This part closes one end of a conveyor's drive roller and joins it to a shaft stub. Both ends of the roller use the same piece.

- Roller tube: aluminium, 76 mm outside with a 2 mm wall. Its end face is the datum.
- Shaft stub: stainless, 20.04 mm at its seat, on the tube's axis. It is supported by a bearing outside the roller.
- A fixed plate stands 6 mm outside the datum; don't touch it.
- Torque: up to 29 N m when the drive stalls, in either direction.
- Belt load: 250 N across the roller at each end.
- Chain load, on one of the two stubs: up to 1,120 N across it when the drive stalls, 51 mm outside its bearing. The bearing's middle is 38 mm outside the datum.
- Stub and tube must run true to each other, and must not work loose.
- The roller is washed daily. 50 plugs a year.

An aluminium tube asks for an aluminium plug, so that the two can be welded. I turn it from 6061-T6 bar, with spigot and bore cut in one chucking so that they run true.

A 71.7 mm spigot, 7 mm long, centres it in the 72 mm tube. A 3 mm rim of the tube's own diameter stops against the end and gives the weld its edge. That leaves 3 mm to the fixed plate.

Inside, the body shrinks to a 36 mm hub, which saves weight and leaves 8 mm of wall round the stub. The 20 mm bore grips by 0.04 mm over 38 mm, nearly two diameters, with a pressure of about 55 MPa. At a stall the chain bends the stub with 57 N m and the belt adds up to 14 N m. Over this length that shifts the pressure by 15 MPa at most, so the two don't rock the stub.

The press fit alone isn't trusted with a stall. A 6 mm pin crosses hub and stub, 12 mm from the inner end. At 29 N m each of its two shear faces takes 1,450 N, or 51 MPa.

The model, in FreeCAD:

```python
"""Drive roller plug. Z points out of the roller and starts at the hub's inner end; the tube's end face, the datum, is at z = 35."""

import FreeCAD as App
import Part
from FreeCAD import Vector

LEAD_IN = 0.5
DRIVE_TUBE_D = 76
DRIVE_WALL = 2
PLUG_RIM, PLUG_DISC, PLUG_HUB_D, PLUG_L, PLUG_PIN_D, PLUG_PIN_AT = 3, 10, 36, 38, 6, 12
SHAFT_D = 20
ALONG_X = Vector(1, 0, 0)


def cross_holes(shape, places, diameter, along=ALONG_X, length=200):
    for place in places:
        start = Vector(*place) - along * (length / 2)
        shape = shape.cut(Part.makeCylinder(diameter / 2, length, start, along))
    return shape


def revolved(points):
    """Revolves (radius, z) points about Z."""
    corners = [Vector(r, 0, z) for r, z in points]
    section = Part.Face(Part.makePolygon([*corners, corners[0]]))
    return section.revolve(Vector(0, 0, 0), Vector(0, 0, 1), 360)


def stepped(steps, start=0, lead=LEAD_IN):
    """A round body from (diameter, length) steps up Z, each outside corner chamfered."""
    points, z = [(0, start)], start
    for k, (d, length) in enumerate(steps):
        before = steps[k - 1][0] if k else 0
        after = steps[k + 1][0] if k + 1 < len(steps) else 0
        points += [(d / 2 - lead, z), (d / 2, z + lead)] if d - before > 2 * lead else [(d / 2, z)]
        z += length
        points += [(d / 2, z - lead), (d / 2 - lead, z)] if d - after > 2 * lead else [(d / 2, z)]
    return revolved([*points, (0, z)])


def bored(shape, diameter, length, lead=LEAD_IN):
    """A through bore up Z, both mouths chamfered."""
    r = diameter / 2
    return shape.cut(revolved([(0, 0), (r + lead, 0), (r, lead), (r, length - lead), (r + lead, length), (0, length)]))


part = stepped([
    (PLUG_HUB_D, PLUG_L - PLUG_DISC),
    (DRIVE_TUBE_D - 2 * DRIVE_WALL - 0.3, PLUG_DISC - PLUG_RIM),
    (DRIVE_TUBE_D, PLUG_RIM),
])
part = bored(part, SHAFT_D, PLUG_L)
part = cross_holes(part, [(0, 0, PLUG_PIN_AT)], PLUG_PIN_D)

result = part
Part.show(result)
```
